An outdoor radio sits against the front of a rover's mast. One stud through the mast holds it at mid-height; this part ties it to the mast a second time, so that it can't turn or rattle.
- Mast: square aluminium tube, 20 mm outside, upright. No more holes may be drilled in it.
- Radio: its flat back touches the mast's front face. It has two M5 threads, 12 mm deep, 17 mm to each side of the mast's centre line and 43 mm above the stud.
- The stud's M5 nut stands on the mast's rear face and must stay clear.
- Radio's mass 0.33 kg; allow 10 g on rough ground, about 33 N.
- Sun, rain and dust, one piece a year.

The radio's threads lie outside the tube, so two long screws can pass beside it and pull a saddle against its rear. That needs no hole in the mast.

I sinter the saddle from PA12: one copy, no tool, and nylon doesn't mar the tube. It is 50 mm wide and 32 mm high, so its lower edge stays 27 mm above the stud. A channel 20.4 mm wide and 10 mm deep takes the rear half of the tube. The saddle ends level with the tube's middle, 10 mm short of the radio, so the screws squeeze the tube and never bottom out.

The screws pull on the two ears and bend the back between them. There a rounded hump makes the nylon up to 21 mm deep behind the tube. But the hump ends at the tube's sides, so only 6 mm joins the back to each ear, over a height of 32 mm: a section modulus of 32 × 6² / 6 = 192 mm³. Each screw pulls 7 mm outside it. So tighten the screws to 0.3 Nm and no more. That gives about 0.3 / (0.2 × 0.005) = 300 N each, ample against 33 N, and 300 × 7 / 192 = 11 MPa, where sintered PA12 breaks near 48 MPa. The 5 Nm usual for M5 would snap the ears off. Nylon creeps, so check the screws after the first drive. The ears are 16 mm thick with 5.5 mm holes, and about 4 mm of wall remains between each hole and the channel.

The model, in CadQuery:

```python
"""Pole clamp. A saddle behind the mast; it stops short of the radio, so its screws squeeze the tube.

The origin lies on the tube's axis, level with the two screws, 43 mm above the stud. X points to the rear and Z up.
"""

import cadquery as cq

MAST_TOP = 20
CLAMP_SCREW, CLAMP_BACK = 17, 16
CLEAR = {3: 3.4, 4: 4.5, 5: 5.5, 6: 6.6}

half = MAST_TOP / 2

plate = (
    cq.Workplane("XY")
    .box(CLAMP_BACK, 2 * (CLAMP_SCREW + 8), 32, centered=(False, True, True))
    .edges("|Z")
    .fillet(2)
)
rod = cq.Workplane("XZ").center(CLAMP_BACK - 1, 0).circle(16).extrude(half, both=True)
mast = cq.Workplane("XY").box(MAST_TOP, 2 * (half + 0.2), 40)
screws = (
    cq.Workplane("YZ")
    .pushPoints([(-CLAMP_SCREW, 0), (CLAMP_SCREW, 0)])
    .circle(CLEAR[5] / 2)
    .extrude(CLAMP_BACK)
)

result = plate.union(rod).cut(mast).cut(screws)
```
